- In a portable roughness tester a slide runs on one round shaft. This part bears on a second shaft from below and stops the slide from turning upward.
- Datum: the middle plane of the drive, and the front edge of the slide's side arm; mm.
- The arm is 8 long and reaches from the slide to y 4. M1.6 threads open in its underside, 2 behind the front edge, at y ±2. A leaf spring 0.3 thick lies against that underside and has to be clamped there too.
- Second shaft: hardened, 2.97 diameter, axis at y 7.4, parallel to the travel. Its lowest line is level with the leaf spring's underside.
- Room: a case wall at y 10, and a case floor 5 below the shaft's lowest line.
- Load on the shaft: 2.7 N always, about 12 N when someone pushes on the parked pickup. Sliding travel 21.7.
- 1,500 are needed each year.

The shaft's underside is level with the spring's, so a flat plate under the spring reaches it without a bend. It clamps the spring and guides the slide with one part.

I laser-cut it from 1 mm 304 sheet, 8 x 13.4 mm. It covers the arm's full length, which spreads the contact along the shaft, and ends 2 mm past the shaft's axis, 0.6 mm short of the case. Tumbling removes the burr, and the running face is polished so that it slides on the shaft without scoring it.

The load acts 5.4 mm from the nearer screw. Across its hole 6.2 mm of width is left, so the stress is 12 × 5.4/(6.2 × 1²/6) = 63 MPa. The end gives way by only about 0.005 mm. At half the thickness the stress would be four times as high, about 250 MPa, beyond the yield of soft 304.

The two holes are 1.8 mm, clear of the M1.6 screws.

The part in OpenSCAD (millimetres):

```openscad
// Support plate. Its origin lies under the middle of the side arm's front edge.

$fn = 96;

SHAFT_Y = 7.4;
SLIDE_LUG = 8;
ARM_Y = 4;
UNDER_SCREWS = [[2, -2], [2, 2]]; // from the arm's front edge
SUPPORT_T = 1;
PAD_D = 4;
BLANK_R = 0.5;
FINE_CLEAR = 1.8;

module rounded_rectangle(size, r) {
    translate([r, r])
        offset(r = r)
            square([size[0] - 2 * r, size[1] - 2 * r]);
}

module plate() {
    linear_extrude(height = SUPPORT_T)
        difference() {
            translate([0, -ARM_Y])
                rounded_rectangle([SLIDE_LUG, ARM_Y + SHAFT_Y + PAD_D / 2], BLANK_R);
            for (p = UNDER_SCREWS)
                translate(p)
                    circle(d = FINE_CLEAR);
        }
}

plate();
```
